Design one side of a hollow, two-piece toy robot thigh that is driven at its inner end and folds a knee at its outer end. With x from the hub's axis and z from the floor, a driven socket holds a 7 mm ball at (20.5, 97), a fixed 2 mm hip pin crosses at (46, 97), and the shin's 2 mm pins cross at (106, 109.6) and (112.4, 88). The thigh rocks on the hip pin and slides lengthwise across it by up to 5 mm each way, while a link 8.4 mm wide at its ends, inside the thigh, holds the lower shin pin 67 mm from the hip pin; the foot, outboard of the knee, should keep its height meanwhile. The hip leaves 12.26 mm for the whole thigh's width, and a cover's 2.4 mm peg enters from above at x = 82, 2.5 mm off the middle. The ball takes 10 N in walking and 94 N, upright or sideways, if the leg is held; 300,000 are needed a year.

Splitting the thigh down its middle lets the link drop in and lets each half leave a plain two-part ABS mould, with a side core for the cover's socket. This half is 6 mm deep with 1.6 mm walls, which leaves 8.8 mm inside for the 8.4 mm link.

The hip pin runs in a slot 2.2 mm wide with 10 mm between its end centres. The slot leans 13 degrees. As the thigh slides out, the folding knee would lower the foot, and the slant tips the thigh up to make good for it. A curved slot about the knee, 2.6 mm wide, lets the lower shin pin swing.

Two counterbored screw holes close the halves. The weak place is the ball's neck, which grows from 4 to 5.8 mm across both halves. Under an upright load it sees about 5 MPa in walking but 49 MPa at 94 N, close to the strength of ABS. Under a sideways load loose halves would bend singly, with a section modulus of 0.38 r³ in place of 0.785 r³, and see up to twice that, about 101 MPa at 94 N, so the neck would break when a leg is held. The flat faces of ball and neck are therefore cemented together over their whole length when the halves are closed, which brings the sideways stress down to 49 MPa too; even then a held leg must be tested. The cement is brushed on thinly, the ball is pinched shut until it sets, and whatever squeezes out is wiped off, because the ball has to turn in its socket. The thigh can't be opened again afterwards.

The part in CadQuery (millimetres):

```python
"""Small thigh left."""

import math
import cadquery as cq

WALL, DRAFT, FINE = 1.6, 1.0, 0.6  # wall; draft on walls; draft on ribs and in bores
PLAY = 0.2
PIN = 2
CEMENT = 0.05
CLEAR, HEAD_ROOM = 2.4, 4.8  # for 2.2 thread-forming screws
BALL_R, BALL_D = 20.5, 7
LIFT_R = 46
LINK = 67
SLIDE = 5
THIGH_HALF = 6
SMALL = dict(
    level=97, knee=(106, 109.6), link_z=88, slant=13,
    thigh=[(30, 95), (37, 91, 4), (56, 88.6, 6), (97, 84.6, 20), (106, 82.4, 6), (123.5, 82.6, 4), (121, 95, 10), (118.6, 114.6, 3), (104, 114.2, 10), (95, 112, 10),
    (61.5, 112, 1.5), (59.5, 109, 1.5), (49, 109, 2), (46, 104, 3), (37, 103, 4), (30, 99)],
    thigh_screws=[(66, 103.4), (88, 103.4)], cover_pegs=(72, 82), top=112)
COVER_PEG_D, COVER_PEG_Y = 2.4, 2.5


def polar(r, angle, u=0.0, v=0.0):
    return u + r * math.cos(math.radians(angle)), v + r * math.sin(math.radians(angle))


def slope(angle):
    return math.tan(math.radians(angle))


def side(y):
    """A workplane at y, drawn on in (x, z) and facing -y."""
    return cq.Workplane("XZ", origin=(0, y, 0))


def outline(points, y, inset):
    """A wire at y through corners (x, z) or (x, z, radius), drawn inset. The first corner is sharp."""
    corners = []
    for k, p in enumerate(points):
        before, here, after = (cq.Vector(*q[:2]) for q in (points[k - 1], p, points[(k + 1) % len(points)]))
        a, b = (here - before).normalized(), (after - here).normalized()
        turn = math.atan2(a.cross(b).z, a.dot(b))
        here = here + cq.Vector(-a.y - b.y, a.x + b.x) * (inset / (1 + a.dot(b)))
        if len(p) < 3:
            corners.append([here])
            continue
        r = max(p[2] - math.copysign(1, turn) * inset, 0.2)
        run, rise = r * math.tan(abs(turn) / 2), r / math.cos(turn / 2) - r
        corners.append([here - a * run, here + (b - a).normalized() * rise, here + b * run])
    path = side(y).moveTo(corners[0][0].x, corners[0][0].y)
    for first, *arc in corners[1:]:
        path = path.lineTo(first.x, first.y)
        if arc:
            path = path.threePointArc(*arc)
    return path.close().val()


def pad(points, start, end, inset=0.0, edge=0.0):
    """An outline that is full size at start and tapers toward end, where edge is its chamfer."""
    taper = inset + (end - start) * slope(DRAFT)
    levels = [(start, inset), (end - edge, taper)]
    if edge:
        levels.append((end, taper + edge))
    return cq.Workplane(obj=cq.Solid.makeLoft([outline(points, y, i) for y, i in levels], True))


leg = SMALL
thigh, level, knee, top = leg["thigh"], leg["level"], leg["knee"], leg["top"]
link_pin = LIFT_R + math.sqrt(LINK**2 - (level - leg["link_z"]) ** 2), leg["link_z"]
reach = math.dist(knee, link_pin)
down = math.degrees(math.atan2(link_pin[1] - knee[1], link_pin[0] - knee[0]))
sweep = math.degrees(SLIDE / reach)

half = pad(thigh, 0, THIGH_HALF, edge=0.9)
half = half.cut(pad(thigh, -1, THIGH_HALF - WALL, inset=WALL, edge=0.4))

# The armour-plate groove on a thigh's side
crack = [(98, top - 3), (98.9, top - 3), (98.9, top - 9), (102, top - 13), (98.9, top - 17), (98.9, top - 24), (98, top - 24), (98, top - 16.7),
    (100.9, top - 13), (98, top - 9.3)]
half = half.cut(side(THIGH_HALF + 0.1).polyline(crack).close().extrude(0.4))

# The flat faces of ball and neck are cemented to the other half's
ball = (
    cq.Workplane("XZ", origin=(BALL_R, 0, level))
    .moveTo(-BALL_D / 2, 0)
    .threePointArc((0, BALL_D / 2), (BALL_D / 2, 0))
    .close()
    .revolve(180, (1, 0, 0), (0, 0, 0))
)
neck = (
    cq.Workplane("XZ", origin=(0, 0, level))
    .polyline([(BALL_R, 0), (BALL_R, 2), (23, 2), (30, 2.9), (31.4, 2.9), (31.4, 0)])
    .close()
    .revolve(180, (1, 0, 0), (0, 0, 0))
)
half = half.union(ball.union(neck))

# Knee boss and its rib
half = half.union(side(THIGH_HALF - 1).moveTo(*knee).circle(5.4 / 2).extrude(THIGH_HALF - 1, taper=FINE))
rib = side(THIGH_HALF - 1).moveTo(knee[0], knee[1] + 3.5).rect(2.4, 7).extrude(THIGH_HALF - 1, taper=FINE)
half = half.union(rib.intersect(pad(thigh, -1, THIGH_HALF, inset=WALL / 2)))

# Bosses and holes along y for the screws that close two halves
screws = leg["thigh_screws"]
half = (
    half.union(side(THIGH_HALF - 1).pushPoints(screws).circle(7.2 / 2).extrude(THIGH_HALF - 1, taper=FINE))
    .cut(side(12).pushPoints(screws).circle(HEAD_ROOM / 2).extrude(10, taper=FINE))
    .cut(side(3).pushPoints(screws).circle(CLEAR / 2).extrude(4))
)

half = half.cut(side(7).moveTo(*knee).circle((PIN + PLAY) / 2).extrude(8))

# Slots for the lift pin and the link pin
half = half.cut(side(2).moveTo(LIFT_R, level).slot2D(2 * SLIDE + PIN + PLAY, PIN + PLAY, leg["slant"]).extrude(-5))
r = (PIN + 0.6) / 2
first, last = down - sweep, down + sweep
link_slot = (
    side(2)
    .moveTo(*polar(reach + r, first, *knee))
    .threePointArc(polar(reach + r, down, *knee), polar(reach + r, last, *knee))
    .threePointArc(polar(r, last + 90, *polar(reach, last, *knee)), polar(reach - r, last, *knee))
    .threePointArc(polar(reach - r, down, *knee), polar(reach - r, first, *knee))
    .threePointArc(polar(r, first - 90, *polar(reach, first, *knee)), polar(reach + r, first, *knee))
    .close()
    .extrude(-5)
)
half = half.cut(link_slot)

# Socket for the cover's peg
socket = top - WALL - 0.3
half = half.cut(
    cq.Workplane("XY", origin=(leg["cover_pegs"][1], COVER_PEG_Y, socket))
    .circle((COVER_PEG_D + CEMENT) / 2)
    .extrude(top + 1 - socket)
)

result = half
```
